Two barrels of a robot's wrist, both Ø75, turn against each other at up to 30 rpm. Between them is a gap 3.5 mm wide, through which a spanner reaches the coupling screws. Something has to close it in use.

- Floor of the gap: a smooth PTFE ring, Ø71.7
- Keeps dust and splashes off that ring; the real seal lies deeper
- Must not brake the joint noticeably
- Goes on after the barrels are joined, and comes off by hand for service
- May stand up to 1.5 mm proud of the barrels
- Indoor use, with traces of grease
- 1,400 a year

A part that goes on after assembly must either open or stretch, and a split would let splashes in. So this is a closed elastic band of NBR, which stands the grease.

It is sliced from rubber tube: the section is a plain rectangle, so no mould is needed. The free bore is Ø69.8. On the Ø71.7 floor it is stretched by 2.7%, which keeps it in place and still lets fingers roll it off.

The slice is 3.5 mm wide, like the gap. Stretching narrows it by about 0.05 mm, so it only wipes the turning side and hardly brakes it. The wall is 2.6 mm thick, and the fitted ring stands about 0.9 mm proud of the barrels, which gives a grip for taking it off.

CAD program (CadQuery, mm):

```python
"""Small flat ring."""

import cadquery as cq

r = 37.5
mouth = -41.5
face = -48.5
flange_t = 3.5
ring_r = 35.8
RING_STRETCH = 0.9


def ring(inner, outer, low, high):
    return cq.Workplane("XY", origin=(0, 0, low)).circle(outer).circle(inner).extrude(high - low)


inner = ring_r - RING_STRETCH
squeeze = 0

result = ring(inner, r, face + flange_t - squeeze / 2, mouth + squeeze / 2)
```
